Please design the driven end of the sweeping roller in a robot vacuum cleaner. The owner takes the roller out to cut off hair, sliding it 2.9 mm along its axis and then down. The roller's core is an extruded ABS bar, Ø20, with a hexagonal bore 8 mm across flats. Four T-shaped slots in it hold rubber blades and bristle strips, whose roots lie 6.8 to 10.5 mm from the axis and could slide out endways. Measured outward from the core's end face, the housing's wall stands at 2.5 mm or more. Through it comes a driving square of 5.55 mm, its corners rounded by 0.5 mm, tapering slightly, whose tip reaches 0.8 mm inside the core. Torque is 0.05 N m, 0.13 at a jam, at 1,100 rpm, amid grit and hair. We build 50,000 machines a year, with one each.

Nylon, PA6, takes the knocks of the driving square and the grit round it, and it moulds in one shot.

A hexagonal plug, 7.9 mm across flats and 7.5 mm long, is glued into the core. The flats carry the torque, so the glue only has to keep the plug from pulling out: each flat pushes square to itself, at most half its width, 2.3 mm, off the axis, and 0.13 N m at about 2 mm is 65 N, shared by six flats.

The flange is Ø24 and 2 mm thick. It covers the ends of all four slots, so blades and strips can't creep out, and it leaves at least 0.5 mm to the housing's wall.

The socket is 5.7 mm square, so the drive slips in with about 0.1 mm a side. It is 3 mm deep. The square enters by 2.8 mm, which the 2.9 mm slide just frees. Beyond it a Ø4 hole runs on through the plug. The plug's tip is chamfered by 0.4 mm to find the bore.

The socket's four corners are rounded by 0.5 mm, like those of the driving square. Sharp ones couldn't be moulded cleanly: in the socket's last millimetre, inside the plug, they would leave only 0.06 mm of nylon to the flats, and slits there would let glue into the socket. The rounding leaves 0.24 mm, which nylon fills over so short a stretch, and the thicker sides between the corners carry the torque.

The model, in FreeCAD:

```python
"""Roller drive end."""

import math
import FreeCAD as App
import Part
from FreeCAD import Vector

WALL = 2
END_D = 24
CORE_HEX = 8


def hexagon(across_flats):
    r = across_flats / 2 / math.cos(math.radians(30))
    points = [Vector(r * math.cos(math.radians(a)), r * math.sin(math.radians(a)), 0) for a in range(0, 360, 60)]
    return Part.Face(Part.makePolygon(points + points[:1]))


def roller_end():
    """Flange and plug; the core lies above z = 0."""
    flange = Part.makeCylinder(END_D / 2, WALL, Vector(0, 0, -WALL))
    plug = hexagon(CORE_HEX - 0.1).extrude(Vector(0, 0, 7.5))
    plug = plug.makeChamfer(0.4, [e for e in plug.Edges if e.CenterOfMass.z > 7.49])
    return flange.fuse(plug).removeSplitter()


end = roller_end()

square = Part.makeBox(5.7, 5.7, 3, Vector(-5.7 / 2, -5.7 / 2, -2))
upright = [e for e in square.Edges if e.BoundBox.ZLength > 2.9]
square = square.makeFillet(0.5, upright)  # sharp corners would all but cut through the plug's flats
end = end.cut(square)
end = end.cut(Part.makeCylinder(4 / 2, 6.5, Vector(0, 0, 1)))

result = end.removeSplitter()
Part.show(result)
```
